- Case body under the three poles of an outdoor 12 kV breaker. 1,500 a year.
- Millimetres from the middle pole's axis (x right, y rearward) and the feet (z). End walls inside x ±442; faces y -92 and 122; top z 210.
- Top, at x 0 and ±340: 44 rod passage, four M10 on an 84 square.
- Front (x, z): 20 mm bushes, floating 0.7, at (-295, 154), (-118, 132), (148, 100), each with three M3 at radius 18 (60, 180, 300°); 12 mm bush at (-161, 154); sign's M3 at (-208, 88), (-106, 88).
- Rear: at x ±340, z 180, 16 lead passage and M8 at ±22; at x ±432, M10 at z 110, 145, 180.
- Rim inside: y -97 to 127, z 38 to 43. Cover reaches z 34.8.
- Each pole's line pulls 500 N forward, 250 sideways, 300 down, 530 above the top, 77 forward.
- The disconnector hangs from the rear's M10, which hold in 12 mm bars welded inside. Each of its three lines pulls 500 N rearward, 250 sideways, 300 down, at y 577, z 307.
- Welded under the top, from long wall to long wall: a 6 mm partition at x 66 to 72, and 4 mm stiffeners at x 281 and 399. The spring mechanism's plates are bolted under it from x -282 to -60, and tied to the brackets under the left and middle poles.
- Rain. Keep it light.

Three poles stand on this body in the rain, so I want no seam in its top. Top and both long walls are one sheet of stainless 304, laser-cut and folded with six bends. That needs no press tools and no paint.

The sheet is 3 mm. Each pole's line tips the top forward with 500 N x 0.530 m + 300 N x 0.077 m = 288 N m, to be tested. The sheet doesn't bear that alone: the partition, the stiffeners and the mechanism's plates back it, and must be in place for the test. The disconnector's lines tip the body rearward with 3 x (500 N x 0.162 m + 300 N x 0.455 m) = 653 N m about the middle of the rear's M10. The bars that hold these are welded to the end walls too, and lead it into them; that is to be tested as well. Every further millimetre would add about 884 x 566 x 1 mm, or 4 kg. Three millimetres also hold six turns of M3, so the small screws need no nuts inside.

Below z 72 the walls step out by 8 mm. That makes 224 mm inside, which the rim needs; straight walls would leave 208. The lower edge is at z 34, 0.8 mm below the cover, so water drips off the sheet.

Three bush holes are 21.5 mm, so these bushes can find their shafts before they are tightened.

The part in OpenSCAD (millimetres):

```openscad
// Box shell.

$fn = 96;
eps = 0.01;

PITCH = 340;
POLES = [-PITCH, 0, PITCH];
SHEET = 3;
BOX_END = 445;
BOX_TOP = 210;
BOX_FRONT = -92;
BOX_BACK = 122;
INSIDE_END = BOX_END - SHEET;
CEILING = BOX_TOP - SHEET;
SKIRT_OUT = 8;
SKIRT_FROM = 72;
SKIRT_TO = 60;
SKIRT_EDGE = 34;
SIGN_AT = [-157, 88];
SIGN_SCREWS = 102;
FOOT_BOLT = 42;
FOOT_BOLTS = [for (a = [-1, 1], b = [-1, 1]) [a * FOOT_BOLT, b * FOOT_BOLT]];
ROD_HOLE = 44;
CT_POLES = [-PITCH, PITCH];
CT_FOOT_Z = 180;
CT_BOLTS = 44;
CONTROL = [-295, 154];
CHARGE = [-118, 132];
FLAG = [-161, 154];
POINTER = [148, 100];
WALL_SCREWS = [for (a = [60, 180, 300]) 18 * [cos(a), sin(a)]];
WALL_HOLE = 21.5;
BACKING = [20, 100];
BACKING_Z = 145;
BACKING_HOLES = [for (z = [-35, 0, 35]) [0, z]];
BACKING_AT = [for (s = [-1, 1]) [s * (INSIDE_END - BACKING[0] / 2), BACKING_Z]];
FRAME_BOLTS = [for (at = BACKING_AT, hole = BACKING_HOLES) at + hole];

function pair(apart, at = [0, 0]) = [for (s = [-1, 1]) at + [s * apart / 2, 0]];

function around(at, places) = [for (p = places) at + p];

module circles(d, places = [[0, 0]]) {
    for (p = places) translate(p) circle(d = d);
}

// The outside of the bent sheet, closed well below the skirt's edge.
module box_outline(low) {
    inner = SHEET;          // bend radius inside the sheet
    outer = inner + SHEET;  // and outside it
    offset(r = -inner) offset(delta = inner)
        offset(r = outer) offset(delta = -outer)
            polygon([
                [BOX_FRONT - SKIRT_OUT, low],
                [BOX_FRONT - SKIRT_OUT, SKIRT_TO + skirt_shift()],
                [BOX_FRONT, SKIRT_FROM + skirt_shift()],
                [BOX_FRONT, BOX_TOP],
                [BOX_BACK, BOX_TOP],
                [BOX_BACK, SKIRT_FROM + skirt_shift()],
                [BOX_BACK + SKIRT_OUT, SKIRT_TO + skirt_shift()],
                [BOX_BACK + SKIRT_OUT, low]
            ]);
}

// SKIRT_FROM and SKIRT_TO are on the sheet's middle line; its outer corners are higher.
function skirt_shift() = SHEET / 2 * tan(atan2(SKIRT_OUT, SKIRT_FROM - SKIRT_TO) / 2);

module box_section(low) {
    below = low - 20;
    difference() {
        box_outline(below);
        offset(delta = -SHEET) box_outline(below);
        translate([BOX_FRONT - 2 * SKIRT_OUT, below - 1])
            square([BOX_BACK - BOX_FRONT + 4 * SKIRT_OUT, low - below + 1]);
    }
}

// Cuts an XZ drawing through a wall whose back side is at y.
module wall_cut(y) {
    translate([0, y + eps, 0]) rotate([90, 0, 0])
        linear_extrude(SHEET + 2 * eps) children();
}

module shell() {
    difference() {
        rotate([90, 0, 90])
            linear_extrude(2 * INSIDE_END, center = true) box_section(SKIRT_EDGE);

        translate([0, 0, CEILING - eps]) linear_extrude(SHEET + 2 * eps)
            for (x = POLES) {
                circles(ROD_HOLE, [[x, 0]]);
                circles(11, around([x, 0], FOOT_BOLTS));
            }

        wall_cut(BOX_FRONT + SHEET) {
            for (at = [CONTROL, CHARGE, POINTER]) {
                circles(WALL_HOLE, [at]);
                circles(3, around(at, WALL_SCREWS));
            }
            circles(12, [FLAG]);
            circles(3, pair(SIGN_SCREWS, SIGN_AT));
        }

        wall_cut(BOX_BACK) {
            for (x = CT_POLES) {
                circles(16, [[x, CT_FOOT_Z]]);  // secondary leads
                circles(9, pair(CT_BOLTS, [x, CT_FOOT_Z]));
            }
            circles(11, FRAME_BOLTS);
        }
    }
}

shell();
```
